Hidden in a wooden turtle (300 a year), this frame carries all its joints on a 3.5 mm square rod, which enters from below at x, y 0, ends at z 8 and takes an M2 side screw at z 4.5; z 0 is the shell's rim and y points rearward. Upright M2 pivot screws seat at z 1.5 at x ±18.5, y −23 and x ±12, y 29; M1.6 screws seat at z 1.5 at x ±26, y −13.4, at z 16.5 at x −15, y 0, and at z 18 at x 0, y 0 and 19, where they guide a slide; a 6 mm wide rocker turns on a 2 mm cross pin at y −17.5, z −0.5. The belly is screwed on at z −2.5 at x ±11.5, y −6 and x ±6.5, y 21, with a pocket to z −6 round the rod and under the rocker, and a 50 N hand load acts at y 30.

Pivots in two directions would take three milling set-ups, from above, below and one side, and a cutter would leave round corners in the blind socket for the square rod. Sintered PA12 gives it all in one piece without a mould, and the holes for pins and inserts are then drilled to size.

A 4 mm deck joins the pivots and takes most of the brass inserts. At the middle stands a 9 mm square column with a socket 13.5 mm deep, from z −5.5 to the rod's end at z 8. The hand load puts 50 × 30 = 1,500 N mm into it, a peak pressure of 6 × 1,500 / (3.5 × 13.5²) = 14 MPa once the rod bears over its full width, which nylon stands. Crush ribs take up the rod's fore-and-aft play, and the side screw draws it against one wall. Ribs 3.46 mm apart would pinch the rod by only 0.04 mm; sintering can miss such a gap by 0.2 mm, so some rods would sit up to 0.16 mm loose. The ribs therefore stand 3.26 mm apart, which at the widest, 3.46 mm, still pinches the rod, and they are filed until the rod just presses in. From side to side the socket is 3.65 mm wide and can come out at 3.45 mm, too tight for the rod; the wall away from the screw is then filed as well.

The column runs on to z 18 as the slide's front post. A 6 mm post carries the rear screw, and a 3 mm spine braces the two. Two lugs stand 0.2 mm clear of the rocker on each side.

The model, in CadQuery:

```python
"""Body frame."""

import cadquery as cq

LEAD_IN = 0.3
PIN = 2
TIGHT = -0.03
LONG_PIN_L = 24
THREAD = 1.6
POST_THREAD = 2
INSERT_L, BOSS_R = 3, 2.4  # an insert is 1 larger than its thread
ROD = 3.5
EYE_SHOULDER = 2
BELLY_LEVELS = [(-2.5, 0), (-4, 0.2), (-5.5, 1.3), (-7.1, 3.3), (-8.5, 6)]  # z, inset
BELLY_FLOOR = -6
FRAME_SCREWS, FRAME_PILOT = [(x * side, y) for x, y in ((11.5, -6), (6.5, 21)) for side in (1, -1)], 1.4
SHOULDER = (18.5, -23)
ANCHOR = (26, -13.4)
DECK_BOTTOM = BELLY_LEVELS[0][0]
DECK_TOP = 1.5
HUB_D = 6
NOD = (-17.5, -0.5)
ROCKER_W = 6
TOE_Z = 20
NECK_Z = 11
STEER_X, STEER_Z, STEER_POST_Y = -15, 7, 0
SLIDE_T = 2.8
SLIDE_SHOULDER = 3
SLIDE_SCREWS = (0, 19)
SLIDE_Z = NOD[1] + TOE_Z - SLIDE_T / 2
SLIDE_SEAT = SLIDE_Z - (SLIDE_SHOULDER - SLIDE_T) / 2
HIP = (12, 29)
COLUMN_W, SOCKET_TOP, MAST_SCREW_Z, MAST_THREAD, SPINE_W, SPINE_TOP = 9, 8, 4.5, 2, 3, 12
LUG_R, LUG_T, POST_D, DECK_EDGE = 2.9, 2.8, 6, 18
COLUMN_FOOT, SOCKET_PLAY, RIB_R = BELLY_FLOOR + 0.5, 0.3, 0.6
DECK = [(0, -13), (ROCKER_W / 2 + 0.2, -13), (ROCKER_W / 2 + 0.2, -21), (SHOULDER[0] - 1, SHOULDER[1] - 2.5), (DECK_EDGE, -21), (DECK_EDGE, -15.7), (ANCHOR[0], -15.7), (ANCHOR[0] + 1.5, ANCHOR[1] + 1.9),
        (18, -2), (17, 3), (9.5, 16), (HIP[0] + 1, HIP[1] - 2.5), (HIP[0] - 1.5, HIP[1] + 2.5), (0, 25)]  # left half
BOTTOM = (True, True, False)


def drill(body, plane, mouths, d, deep):
    """Holes that are cut to size in a jig, down from the plane, with a lead-in at each mouth."""
    return body.copyWorkplane(plane).pushPoints(mouths).cskHole(d, d + 2 * LEAD_IN, 90, deep)


SIDES = (1, -1)  # left, right
ANCHOR_SEATS = [(s * ANCHOR[0], ANCHOR[1], DECK_TOP) for s in SIDES]
SWIVEL_SEATS = [(s * x, y, DECK_TOP) for x, y in (SHOULDER, HIP) for s in SIDES]
SLIDE_SEATS = [(0, y, SLIDE_SEAT) for y in SLIDE_SCREWS]
POST_SEAT = (STEER_X, STEER_POST_Y, NOD[1] + NECK_Z + STEER_Z - EYE_SHOULDER / 2)


def both_sides(half):
    """A closed outline from its left half, which starts and ends on the centre line."""
    return half + [(-x, y) for x, y in half[-2:0:-1]]


DECK_T = DECK_TOP - DECK_BOTTOM

socket = ROD + SOCKET_PLAY / 2, ROD + SOCKET_PLAY  # the screw draws the rod against the left wall
frame = (
    cq.Workplane("XY", origin=(0, 0, DECK_BOTTOM))
    .polyline(both_sides(DECK)).close().extrude(DECK_T)
    .pushPoints([(x, y) for x, y, _ in SWIVEL_SEATS]).circle(HUB_D / 2 + 0.2).extrude(DECK_T)
    .pushPoints([(x, y) for x, y, _ in ANCHOR_SEATS]).circle(BOSS_R).extrude(DECK_T)
)
for s in SIDES:  # lugs for the rocker's pin
    frame = frame.union(
        cq.Workplane("YZ", origin=(s * (ROCKER_W / 2 + 0.2), 0, 0))
        .center(*NOD).circle(LUG_R).extrude(s * LUG_T)
    )

column = cq.Workplane("XY", origin=(0, 0, COLUMN_FOOT)).box(COLUMN_W, COLUMN_W, SLIDE_SEAT - COLUMN_FOOT, centered=BOTTOM)
slide_post = cq.Workplane("XY", origin=(0, SLIDE_SCREWS[1], DECK_TOP)).circle(POST_D / 2).extrude(SLIDE_SEAT - DECK_TOP)
spine = cq.Workplane("XY", origin=(0, 0, DECK_TOP)).box(SPINE_W, SLIDE_SCREWS[1], SPINE_TOP - DECK_TOP, centered=(True, False, False))
steer_post = cq.Workplane("XY", origin=(STEER_X, STEER_POST_Y, DECK_TOP)).circle(BOSS_R).extrude(POST_SEAT[2] - DECK_TOP)
frame = frame.union(column).union(slide_post).union(spine).union(steer_post)

frame = frame.cut(
    cq.Workplane("XY", origin=((ROD - socket[0]) / 2, 0, COLUMN_FOOT))
    .box(*socket, SOCKET_TOP - COLUMN_FOOT, centered=BOTTOM)
)
frame = (
    frame.faces("<Z")
    .edges(cq.selectors.BoxSelector((-ROD, -ROD, COLUMN_FOOT - 1), (ROD, ROD, COLUMN_FOOT + 1)))
    .chamfer(2 * LEAD_IN)
)

# crush ribs take up the rod's play; they are filed until it just presses in
rib_l = SOCKET_TOP - COLUMN_FOOT - 0.5
rib = (
    cq.Workplane("XZ")
    .polyline([(0, 0), (RIB_R / 2, 0), (RIB_R, 1), (RIB_R, rib_l), (0, rib_l)]).close()
    .revolve(360, (0, 0, 0), (0, 1, 0))
)
for s in SIDES:
    frame = frame.union(rib.translate((0, s * (ROD / 2 + RIB_R - 0.12), COLUMN_FOOT + 1)))

top = cq.Workplane("XY")
frame = drill(frame, cq.Workplane("YZ", origin=(DECK_EDGE, 0, 0)), [NOD], PIN + TIGHT, LONG_PIN_L + 1)
frame = drill(frame, cq.Workplane("YZ", origin=(COLUMN_W / 2, 0, 0)), [(0, MAST_SCREW_Z)], MAST_THREAD + 0.2, COLUMN_W / 2)
frame = drill(frame, top, SWIVEL_SEATS, POST_THREAD + 1, DECK_T)
frame = drill(frame, top, [*ANCHOR_SEATS, POST_SEAT, *SLIDE_SEATS], THREAD + 1, INSERT_L + 1)
frame = drill(frame, cq.Workplane("YX", origin=(0, 0, DECK_BOTTOM)), [(y, x) for x, y in FRAME_SCREWS], FRAME_PILOT, DECK_T)

result = frame
```
